This is the operating face of a small 110 V control box on a site machine. It carries the switches and closes the box's sloping top.

Positions are x, y in mm from the middle of the panel; y runs down the slope, and x to the left as one faces up it.

- The box top offers 90 x 152 mm. Its opening is 64 x 118 mm, centred, with M3 nuts at (±38, ±67).
- Two toggle switches with M6 bushes: (±19, -23). The one at x = -19 sets the drive's direction, the one at x = 19 switches the magnet and all power.
- Speed control with an M7 bush: (-10, 26). Its 25 mm knob turns through 300° and needs a scale.
- Lamp, M8: (24, 0). Fuse holder, M12, with a 14 mm cap: (20, 31).
- The speed control's bush is 7 mm long and must also hold a 0.5 mm toothed earth tag, a 1 mm washer and a 2.5 mm nut.
- Gloved hands, rain and grinding dust; markings must not rub off.
- Yearly need: 300.

The bush of the speed control sets the thickness: 7 - 0.5 - 1 - 2.5 leaves 3 mm at most. Aluminium sheet of 1.52 mm fits with thread to spare. Being metal, it can be earthed through the toothed tag under that control, which has to bite through the anodising; an earth test proves it.

The blank is laser-cut to 88 x 149 mm with 3 mm corners, so it covers the opening by 12 mm at the sides and 15.5 mm at the ends. Each control's hole is 0.2 mm larger than its bush, and the four screw holes are 3.4 mm.

Eleven ticks over 300° form the scale. They are engraved, so they cannot peel like a label. They run from 16 to 19 mm radius, outside the 12.5 mm radius of the knob, and still end 4.4 mm short of the fuse holder's cap. The two switches are alike, and without marks nothing would tell which one cuts the power. So their names, DRIVE and POWER, are engraved above them, and beside each its three positions from the top down: FWD, STOP and REV for the drive, OFF, OFF and ON for the power, which is on only with the lever down the slope. The letters are 4 mm high, upright to one who faces up the slope, and keep at least 9.7 mm from the middle of the switch, which leaves room for a rubber boot.

The sheet is then anodised against the weather. That does not keep water out: if the panel lay bare on the box, rain could creep past its edge and its controls to live 110 V parts. So it lies on a 1 mm closed-cell rubber gasket of 88 x 149 mm, cut out to the opening's 64 x 118 mm and pierced for the four screws. The gasket is self-adhesive on both faces, because screws 134 mm apart cannot keep so thin a sheet pressed on rubber halfway between them; whoever opens the box fits a new one. M3 x 6 screws still pass right through the box's nuts, which end 2.7 mm below the gasket: 6 - 1.52 - 1 leaves 3.5 mm. Those nuts are open to the inside, so silicone sealant goes under the screws' heads too, or rain could follow the threads into the box.

The switches get sealing boots. Lamp and fuse holder are of kinds with a sealed front, and are bedded in silicone sealant: the fuse holder's cap covers only 0.9 mm of sheet round its hole, too little for an O-ring. A boot on the speed control would be in its knob's way: that control is of a kind with a sealed shaft, and its washer and nut are bedded in the same sealant, which takes up no thread and leaves the earth tag firmly clamped.

The part in build123d (millimetres):

```python
"""Panel."""

from build123d import *

CLEAR = {2: 2.2, 3: 3.4, 4: 4.5, 5: 5.5, 6: 6.6, 8: 9}
PANEL_T = 1.52
PANEL_W = 88
PANEL_L = 149
PANEL_SCREW_W = 76
PANEL_SCREW_L = 134
TOGGLES, DIAL, LAMP, FUSE = [(-19, -23), (19, -23)], (-10, 26), (24, 0), (20, 31)  # from the middle of the panel
TOGGLE_HOLE_D = 6.2
DIAL_HOLE_D = 7.2
LAMP_HOLE_D = 8.2
FUSE_HOLE_D = 12.2
DIAL_TICKS, DIAL_SWEEP, TICK_R, TICK_L = 11, 300, 16, 3
SWITCH_MARKS = [("DRIVE", -19, -37), ("FWD", -35, -29), ("STOP", -35, -23), ("REV", -35, -17),
                ("POWER", 19, -37), ("OFF", 35, -29), ("OFF", 35, -23), ("ON", 35, -17)]  # each word and its middle
LETTER_W, LETTER_H, LETTER_PITCH, LETTER_LINE = 2.4, 4, 3.4, 0.4
# The engraver's runs from corner to corner, on a grid of 0 to 4 across and 0 to 4 up
LETTERS = {"D": "00 04 24 43 41 20 00", "E": "44 04 00 40, 02 32", "F": "44 04 00, 02 32", "I": "20 24", "N": "00 04 40 44", "O": "00 04 44 40 00",
           "P": "00 04 44 42 02", "R": "00 04 44 42 02, 22 40", "S": "44 04 02 42 40 00", "T": "04 44, 24 20", "V": "04 20 44", "W": "04 00 22 40 44"}


def outline(plane, *corners):
    """A polygon; a third number rounds that corner."""
    with BuildSketch(plane) as sketch:
        Polygon(*[c[:2] for c in corners], align=None)
        for c in corners:
            if len(c) > 2:
                fillet(sketch.vertices().sort_by_distance(c[:2])[0], c[2])
    return sketch.sketch


def oblong(plane, us, vs, r=0):
    return outline(plane, *[(u, v, r) if r else (u, v) for u, v in ((us[0], vs[0]), (us[1], vs[0]), (us[1], vs[1]), (us[0], vs[1]))])


def engraved(word, x, y):
    """The cuts of a word's letters, upright to one who faces up the slope."""
    wide, high, cuts = (LETTER_W - LETTER_LINE) / 4, (LETTER_H - LETTER_LINE) / 4, []
    for k, letter in enumerate(word):
        middle = x - (k - (len(word) - 1) / 2) * LETTER_PITCH
        for run in LETTERS[letter].split(","):
            corners = [Vector(middle - (int(u) - 2) * wide, y - (int(v) - 2) * high, PANEL_T) for u, v in run.split()]
            for a, b in zip(corners, corners[1:]):
                cut = Box((b - a).length + LETTER_LINE, LETTER_LINE, 0.6, mode=Mode.PRIVATE)
                cuts.append(Plane((a + b) * 0.5, x_dir=b - a, z_dir=(0, 0, 1)).location * cut)
    return cuts


PANEL_SCREWS = [(a * PANEL_SCREW_W / 2, b * PANEL_SCREW_L / 2) for a in (-1, 1) for b in (-1, 1)]
TICK_ANGLES = [-90 - DIAL_SWEEP / 2 + DIAL_SWEEP * k / (DIAL_TICKS - 1) for k in range(DIAL_TICKS)]

with BuildPart() as panel:
    extrude(oblong(Plane.XY, (-PANEL_W / 2, PANEL_W / 2), (-PANEL_L / 2, PANEL_L / 2), 3), PANEL_T)
    for d, places in ((CLEAR[3], PANEL_SCREWS), (TOGGLE_HOLE_D, TOGGLES), (DIAL_HOLE_D, [DIAL]), (LAMP_HOLE_D, [LAMP]), (FUSE_HOLE_D, [FUSE])):
        with Locations(*places):
            Hole(d / 2)
    with Locations((*DIAL, PANEL_T)), PolarLocations(TICK_R + TICK_L / 2, DIAL_TICKS, TICK_ANGLES[0], DIAL_SWEEP, endpoint=True):
        Box(TICK_L, 0.15, 0.6, mode=Mode.SUBTRACT)
    for mark in SWITCH_MARKS:
        add(engraved(*mark), mode=Mode.SUBTRACT)

result = panel.part
```
